We need one common mounting rail for the small gas fittings in a test rocket's equipment bay. Five places use it, so five a year.

Datum is the rail's middle. It fastens to two tabs with M5 threads, at 96 mm on either side. Fittings are held by M5 screws 32 and 50 mm from the middle, on either side, and one place also has an arming switch with an M5 stud at the middle. All these screws come from the front or the back, and there is no room for loose nuts.

The heaviest fitting weighs 0.8 kg. The worst load is someone pulling the arming pin: 100 N square to the rail at its middle. Dry, dusty air and engine vibration.

One drilled strip serves all five places if it carries every hole, so I make a single pattern: two clearance holes of 5.5 mm at ±96, and five M5 threads at 0, ±32 and ±50.

The threads set the thickness. At 5 mm an M5 screw gets six turns, and no nut is needed behind.

Pulling the pin bends the rail with 100 × 192 / 4 = 4.8 N m. Across the middle hole 19 mm of the 24 mm width is left, a section modulus of 79 mm³, so the stress is 61 MPa. Aluminium 5052-H32 sheet carries that easily and needs no coating here.

The blank is 224 × 24 mm with 5 mm corner radii. It is laser-cut flat, then drilled and tapped, with no bend to hold in tolerance.

The part in CadQuery (millimetres):

```python
"""Cross rail."""

import cadquery as cq

CLEAR = {3: 3.4, 4: 4.5, 5: 5.5, 6: 6.6, 8: 9, 10: 10.2}
TAB_X = 96
TAB_W = 24
PANEL_W = 224
CROSS_T = 5
RAIL_UNIT_X = 75
RAIL_LUG_HOLES = (25, 43)
RAIL_HOLES = [0, *[side * (RAIL_UNIT_X - x) for side in (-1, 1) for x in RAIL_LUG_HOLES]]

rail = (
    cq.Workplane("XY")
    .rect(PANEL_W, TAB_W)
    .extrude(CROSS_T)
    .edges("|Z")
    .fillet(5)
)
rail = (
    rail.faces(">Z")
    .workplane(origin=(0, 0, CROSS_T))
    .pushPoints([(-TAB_X, 0), (TAB_X, 0)])
    .hole(CLEAR[5])
)
rail = (
    rail.faces(">Z")
    .workplane(origin=(0, 0, CROSS_T))
    .pushPoints([(x, 0) for x in RAIL_HOLES])
    .hole(5)
)

result = rail
```
